This wall closes the engine end of a survey drone's pod and carries a 7 kg petrol engine on four rubber mounts with M6 studs, at 95 mm each side of the centreline and 72 above and below the crank's axis; 40 are needed a year. Thrust is 500 N, and a hard landing adds 385 N at 130 mm behind the wall; the shell's inner face lies about 171 mm out and runs from 181 below the axis to 97 above, two metal side bearers meet the front face 152 mm out, and a 0.3 mm steel sheet shields the hot rear face. Two 70 mm air tubes pass at 96 mm out on the axis's level, leads and a fuel hose need three 22 mm grommets, and two electronic units and a valve, with ears 3 mm thick, sit on the front.

The landing load makes 50 N m, which the mounts' 144 mm spacing turns into 350 N on a pair. With its share of the thrust one mount sees about 300 N, which plywood bears under a washer.

I take 12 mm. Screws for the units then bite 10 mm deep and still stop short of the steel behind. It also gives the air tubes a long glue line, and the edge a broad one against the shell. The steel throws back the engine's radiant heat and keeps flame and spilt petrol off the wood, so in normal running the wall itself can be wood. But it lies flat on the plywood and doesn't insulate it: in a fuel fire the wood behind it chars and the mounts lose their hold, so a fire means shutting off the fuel and landing at once.

The laser cuts the outline, the tube holes at 70.3 mm and the grommet holes. The mounts' 6.6 mm holes, six 4.5 mm holes for brackets to the bearers and six 3 mm pilots are drilled.

The part in CadQuery (millimetres):

```python
"""Firewall, drawn flat: x across the pod, y up from the wing's chord plane (the crank's axis lies at y = -134), z toward the nose from mid-thickness."""

import math
import cadquery as cq

POD_WALL = 1.5  # fairings: girders and beams inside carry the loads
BOND = 0.2  # epoxy between a skin and what it is bonded to
SEAM = 0.1  # epoxy between two cut faces
DRAFT = math.tan(math.radians(1.5))
POD = (
    (-1023, 9, -260, -242, -251, 2, 2),
    (-1016, 35, -277, -226, -251, 2, 2),
    (-996, 73, -298, -200, -249, 2.2, 2.1),
    (-920, 143, -337, -120, -235, 2.6, 2.3),
    (-780, 204, -366, -17, -215, 3.1, 2.5),
    (-600, 238, -375, 58, -197, 3.5, 2.7),
    (-420, 242, -376, 82, -185, 3.8, 2.9),
    (-200, 238, -375, 69, -180, 3.9, 3.1),
    (0, 231, -374, 55, -180, 3.9, 3.7),
    (100, 227, -372, 53, -180, 3.9, 5),
    (250, 220, -366, 41, -180, 3.9, 5),
    (450, 207, -349, 16, -180, 3.9, 4.8),
    (735, 170, -314, -40, -180, 3.7, 4),
)
FIREWALL_T = 12
FIREWALL_Y = 706
LONGERON = (20, 15, 1.2)
LONGERON_X = 164
BEARER_T = 2
BEARER_X = LONGERON_X - LONGERON[0] / 2 - SEAM - BEARER_T
BRACKET_HOLE = 12
BRACKET_WALL_BOLTS = (-52, 0, 52)
FIREWALL_BRACKET_Z = -178
AIR_DUCT = (70, 1.2)
AIR_DUCT_X = 96
ENGINE_Z = -134
ISOLATOR_AT = (95, 72)
HOSE_WAY = (-58, -66)
sin, cos = (lambda degrees, f=f: f(math.radians(degrees)) for f in (math.sin, math.cos))


def across(v):
    return cq.Vector(-v.x, v.y, v.z)


def corners(a, b):
    return [(i * a, j * b) for i in (1, -1) for j in (1, -1)]


def smooth(curve, count):
    """A spline along curve(0) to curve(1)."""
    ends = [(curve(1e-4) - curve(0)) * 1e4, (curve(1) - curve(1 - 1e-4)) * 1e4]
    return cq.Edge.makeSpline([curve(k / count) for k in range(count + 1)], tangents=ends, parameters=[k / count for k in range(count + 1)], scale=False)


def solve(f, low, high):
    """Where the rising function f passes zero."""
    for _ in range(40):
        low, high = ((low + high) / 2, high) if f((low + high) / 2) < 0 else (low, (low + high) / 2)
    return (low + high) / 2


def fairing(rows):
    """Distance along the outline at each row, and slopes that never overshoot the rows."""
    steps = [math.hypot(b[0] - a[0], max(abs(v - u) for u, v in zip(a[1:4], b[1:4]))) for a, b in zip(rows, rows[1:])]
    rates = [[(v - u) / h for u, v in zip(a, b)] for a, b, h in zip(rows, rows[1:], steps)]
    inner = [[2 * p * q / (p + q) if p * q > 0 else 0 for p, q in zip(a, b)] for a, b in zip(rates, rates[1:])]
    return [sum(steps[:k]) for k in range(len(rows))], [rates[0], *inner, rates[-1]]


def row_at(rows, run):
    runs, slopes = fairing(rows)
    k = min(max(sum(start <= run for start in runs) - 1, 0), len(rows) - 2)
    h = runs[k + 1] - runs[k]
    t = (run - runs[k]) / h
    return [(1 + 2 * t) * (1 - t) ** 2 * a + t * (1 - t) ** 2 * h * p + t * t * (3 - 2 * t) * b + t * t * (t - 1) * h * q for a, b, p, q in zip(rows[k], rows[k + 1], slopes[k], slopes[k + 1])]


def run_at(rows, y):
    return solve(lambda run: row_at(rows, run)[0] - y, 0, fairing(rows)[0][-1])


def inside(rows, run, angle):
    """A point of the shell's inner face, and its outward normal. Angle: -90 at the keel, 0 on the widest line, 90 at the crown."""

    def point(run, angle):
        y, half, keel, crown, mid, low, top = row_at(rows, run)
        high, n, lean = (crown - mid, top, DRAFT * min(max(top - 2.6, 0), 1)) if sin(angle) > 0 else (mid - keel, low, DRAFT)
        r = (abs(cos(angle)) ** n + abs(sin(angle)) ** n) ** (-1 / n)
        x = (half - POD_WALL) * r * cos(angle)
        return cq.Vector(x, y, mid + (high - POD_WALL - lean * abs(x)) * r * sin(angle))

    here = point(run, angle)
    return here, (point(run + 0.01, angle) - here).cross(point(run, angle + 0.01) - point(run, angle - 0.01)).normalized()


def bulkhead(rows, y, thickness):
    """The outline (x, z) of a flat plate that is bonded into the shell at y."""
    ends = [run_at(rows, y + way * thickness / 2) for way in (-1, 1)]

    def curve(t):
        spots = [p - cq.Vector(n.x, 0, n.z).normalized() * BOND for p, n in (inside(rows, run, -89.98 + 179.96 * t) for run in ends)]
        p = min(spots, key=lambda p: math.hypot(p.x, p.z - row_at(rows, ends[0])[4]))
        return cq.Vector(p.x, p.z, 0)

    half = smooth(curve, 28)
    other = half.mirror("YZ")
    keel, crown = half.startPoint(), half.endPoint()
    return cq.Wire.assembleEdges([half, cq.Edge.makeLine(crown, across(crown)), other, cq.Edge.makeLine(across(keel), keel)])


def bracket_bolts(face_x, z):
    """Where the bolts of a pair of brackets pass through their wall."""
    return [(side * (face_x - BRACKET_HOLE), z + up) for side in (1, -1) for up in BRACKET_WALL_BOLTS]


UNIT_SCREW_X = 47
UNITS_AT = ((-72, -250), (72, -250))
VALVE_SCREW_X = 29
VALVE_Z = -130
FIREWALL_HOLES, GROMMET_D = ((-40, -205), (40, -205), HOSE_WAY), 22
ISOLATORS = [(x, ENGINE_Z + z) for x, z in corners(*ISOLATOR_AT)]
FIREWALL_BOLTS = bracket_bolts(BEARER_X, FIREWALL_BRACKET_Z)
FIREWALL_PILOTS = [(x + way * UNIT_SCREW_X, z) for x, z in UNITS_AT for way in (1, -1)] + [(way * VALVE_SCREW_X, VALVE_Z) for way in (1, -1)]


def make_firewall():
    wall = (
        cq.Workplane("XY")
        .add(bulkhead(POD, FIREWALL_Y, FIREWALL_T))
        .toPending()
        .pushPoints(FIREWALL_HOLES)
        .circle(GROMMET_D / 2)
        .pushPoints([(side * AIR_DUCT_X, ENGINE_Z) for side in (1, -1)])
        .circle((AIR_DUCT[0] + 0.3) / 2)
        .extrude(FIREWALL_T / 2, both=True)
    )
    return (
        wall.faces(">Z")
        .workplane(origin=(0, 0, 0))
        .pushPoints(ISOLATORS)
        .hole(6.6)
        .pushPoints(FIREWALL_BOLTS)
        .hole(4.5)
        .pushPoints(FIREWALL_PILOTS)
        .hole(3)
    )


result = make_firewall()
```
